A motor's optical angle sensor needs a mount on the rear bracket, an aluminium face with a 20 mm bore and two M2 screws on radius 23.8, at 90 degrees to the detector's direction; an 11 mm shaft turns in the middle. With the axis as datum and the detector toward +x, the detector's board has 2.55 mm locating holes at (9.8, ±6.2), M1.6 screws at (14, ±6.2) and six solder tails, 1.27 apart at x = 16, that stand 0.8 mm out below. A lamp holder with a 39 mm ring must be centred and is held by four M2 screws on radius 16.5 at 45 degrees; all this lies in a 56 mm round room, the height over the bracket sets a 0.6 mm reading gap, and 20,000 are needed a year.

Position matters here and load hardly does. I die-cast the plate in A380, which grows with the bracket, and machine its faces, fits and holes.

A 19.97 mm spigot, 1.8 long, centres it in the bracket with 0.03 play. The upper face is milled to 3 mm, because that thickness goes straight into the reading gap. Two holes of 2.49 mm take pressed 2.5 mm dowels for the board, so the detector's place doesn't depend on screws in loose holes.

The disc is 42.4 mm across, with two ears for the bracket's screws, 53.2 over all. A rim 1 mm high round its edge, 39.2 mm inside, centres the lamp holder. A 3 x 8.8 mm window lets the solder tails hang free; on solid metal they would short and lift the board. The 12 mm bore stays 0.5 mm clear of the shaft.

CAD program (CadQuery, mm):

```python
"""Encoder base."""

import math
import cadquery as cq

DRAFT = 1  # degrees; the plate's cast outside takes twice this
CORE_DRAFT = 3  # cast insides
LIGHT_PRESS = 0.01  # on diameter, for the board's dowels
SLIP = 0.03  # on diameter
LEAD_IN = 0.5
CLEARANCE = {1.6: 1.8, 2: 2.4, 2.5: 2.9, 3: 3.4, 4: 4.5}
CAST_FILLET = 1.2
NECK_D = 11
BRACKET_BORE = 20
BASE_D, BASE_T, BASE_RIM, BASE_SPIGOT_H, BASE_BORE, BASE_EAR_D = 42.4, 3, 1, 1.8, NECK_D + 1, 5.6
BASE_SCREW = 2
BASE_SCREW_R = 23.8
DETECTOR_SCREW = 1.6
DETECTOR_SCREWS = [(14, 6.2), (14, -6.2)]
BOARD_DOWEL_D = 2.5
BOARD_DOWELS = [(9.8, 6.2), (9.8, -6.2)]
HEADER_R = 16
HEADER_ROOM = (3, 8.8)
HOLDER_D = 39
POST_R = 16.5
POST_SCREW = 2


def polar(radius, angle):
    return radius * math.cos(math.radians(angle)), radius * math.sin(math.radians(angle))


def around(radius, count, first=0):
    return [polar(radius, first + 360 * k / count) for k in range(count)]


def half_section(points):
    """The section to revolve about z through (r, z) points."""
    return cq.Workplane("XZ").polyline(points).close()


POSTS = around(POST_R, 4, 45)


def base_outline():
    r, ear = BASE_D / 2, BASE_EAR_D / 2
    tip = BASE_SCREW_R + ear
    # centre of the fillet between the disc and an ear, and where it meets the disc
    fx = ear + CAST_FILLET
    fy = math.sqrt((r + CAST_FILLET) ** 2 - fx**2)
    dx, dy = fx * r / (r + CAST_FILLET), fy * r / (r + CAST_FILLET)
    return (
        cq.Workplane("XY")
        .moveTo(dx, -dy)
        .threePointArc((r, 0), (dx, dy))
        .tangentArcPoint((ear, fy), relative=False)
        .lineTo(ear, BASE_SCREW_R)
        .threePointArc((0, tip), (-ear, BASE_SCREW_R))
        .lineTo(-ear, fy)
        .tangentArcPoint((-dx, dy), relative=False)
        .threePointArc((-r, 0), (-dx, -dy))
        .tangentArcPoint((-ear, -fy), relative=False)
        .lineTo(-ear, -BASE_SCREW_R)
        .threePointArc((0, -tip), (ear, -BASE_SCREW_R))
        .lineTo(ear, -fy)
        .tangentArcPoint((dx, -dy), relative=False)
        .close()
    )


spigot, seat = (BRACKET_BORE - SLIP) / 2, HOLDER_D / 2 + 0.1

# the detector lies toward +x
base = base_outline().extrude(BASE_T, taper=2 * DRAFT)
base = base.union(
    half_section([(0, 0), (spigot, 0), (spigot, LEAD_IN - BASE_SPIGOT_H), (spigot - 0.3, -BASE_SPIGOT_H), (0, -BASE_SPIGOT_H)])
    .revolve(360, (0, 0), (0, 1))
)
base = base.union(  # centres the lamp holder
    half_section([(seat, BASE_T), (BASE_D / 2 - 0.3, BASE_T), (BASE_D / 2 - 0.4, BASE_T + BASE_RIM), (seat, BASE_T + BASE_RIM)])
    .revolve(360, (0, 0), (0, 1))
)
base = base.faces("<Z").workplane(origin=(0, 0, 0)).hole(BASE_BORE)

# under the header's tails
header_room = cq.Sketch().rect(*HEADER_ROOM).vertices().fillet(1).reset()
base = base.cut(
    cq.Workplane("XY", origin=(HEADER_R, 0, 0)).placeSketch(header_room).extrude(BASE_T, taper=-CORE_DRAFT)
)

for d, spots in (
    (CLEARANCE[BASE_SCREW], around(BASE_SCREW_R, 2, 90)),
    (POST_SCREW, POSTS),
    (DETECTOR_SCREW, DETECTOR_SCREWS),
    (BOARD_DOWEL_D - LIGHT_PRESS, BOARD_DOWELS),
):
    base = base.cut(cq.Workplane("XY").pushPoints(spots).circle(d / 2).extrude(BASE_T))

result = base
```
